- Job: joins the two undriven rear wheels of a 2.85 t electric passenger van and carries them on leaf springs.
- Datum: road level at the middle of the axle; y across, z up.
- Wheel centres: y ±850, z 340. The plates that carry the hubs have their inner faces at y ±796.
- Spring seats sit on top at y ±600, with their undersides at z 280.
- Damper brackets sit on the rear face at y ±515, z 245.
- Load: 7.8 kN per wheel standing, three times that in a bump.
- The axle rises 80 mm. The frame rails above it start at z 400.
- Keep 150 mm clear of the road.
- Salt, stones and spray, -30 to 60 °C.
- 2,000 a year.

Between the springs the bending moment is constant: 7.8 kN × 250 mm = 1.95 kN m. A square S355 tube of 70 × 70 × 5, with its rounded corners, has a section modulus of about 24,200 mm³. That gives 81 MPa standing and 242 MPa in the threefold bump, against a yield of 355 MPa. A 60 mm tube with the same wall would reach 348 MPa and leave no margin.

The square section gives flat faces for the spring seats and damper brackets, so nothing needs shaping before welding. The tube is sawn square to 1,592 mm, and the hub plates close its ends. There are no holes to weaken it or let water in.

Its top is at z 280, so at full rise it stays 40 mm below the frame rails. Its underside is 210 mm above the road.

The model, in CadQuery:

```python
"""Rear beam. Drawn along X from one end, with its section centred on that axis: X here is the brief's y, and the origin lies at y -796, z 245."""

import cadquery as cq

KNUCKLE_IN = 796
BEAM = (70, 70, 5)


def tube(section, length):
    """Box section (width, height, wall) along X."""
    width, height, wall = section
    outer = (
        cq.Workplane("YZ")
        .rect(width, height)
        .extrude(length)
        .edges("|X")
        .fillet(2 * wall)
    )
    bore = (
        cq.Workplane("YZ")
        .rect(width - 2 * wall, height - 2 * wall)
        .extrude(length)
        .edges("|X")
        .fillet(wall)
    )
    return outer.cut(bore)


result = tube(BEAM, 2 * KNUCKLE_IN)
```
